Technicians reach the plugs inside a machine's pedestal through an opening, which this piece closes against dust and spatter.

- Opening: 126 × 360 mm, in a flat steel plate 180 mm wide. The plate continues at least 40 mm above the opening, but only 35 mm below it, where a connector begins.
- Threads in the plate: eight M5, at ±74 mm across and ±64 and ±191 mm up, from the opening's centre.
- A soft gasket, 1 mm thick when fitted, will be cut to the same outline.
- Opened a few times a year, with a hand tool.
- No load but the gasket's pressure and a knock by a boot.
- Needed: 40 a year.

Nothing pushes on this door, so it only has to press a gasket evenly. A flat sheet of S235, 2 mm thick, does that with screws at most 148 mm apart. It is laser-cut and painted, with no bends.

At 170 × 404 mm it overlaps the opening by 22 mm all round. The screws then lie in the middle of that band, with 11 mm of gasket toward the opening and 11 toward the outside. It stays 5 mm inside the plate's edges, and clear of the connector below.

The holes are 5.5 mm for M5, which takes up the scatter of eight tapped holes. The corners are rounded at 10 mm, so that they don't catch hands or clothing. A hinge would save a technician little at a few openings a year, and would make the gasket harder to press evenly.

The part in CadQuery (millimetres):

```python
"""Pedestal door."""

import cadquery as cq

CLEAR = {3: 3.4, 4: 4.5, 5: 5.5, 6: 6.6, 8: 9, 10: 11, 12: 13.5, 16: 17.5, 20: 22}


def grid(xs, ys):
    return [(x, y) for x in xs for y in ys]


def both(v):
    return (-v, v)


DOOR_SIZE = (170, 404)
DOOR_T = 2
DOOR_SCREWS = grid(both(74), (-191, -64, 64, 191))


def door_sheet(t):
    return (
        cq.Workplane("XY")
        .box(*DOOR_SIZE, t, centered=(True, True, False))
        .edges("|Z")
        .fillet(10)
        .faces(">Z")
        .workplane(origin=(0, 0, t))
        .pushPoints(DOOR_SCREWS)
        .hole(CLEAR[5])
    )


result = door_sheet(DOOR_T)
```
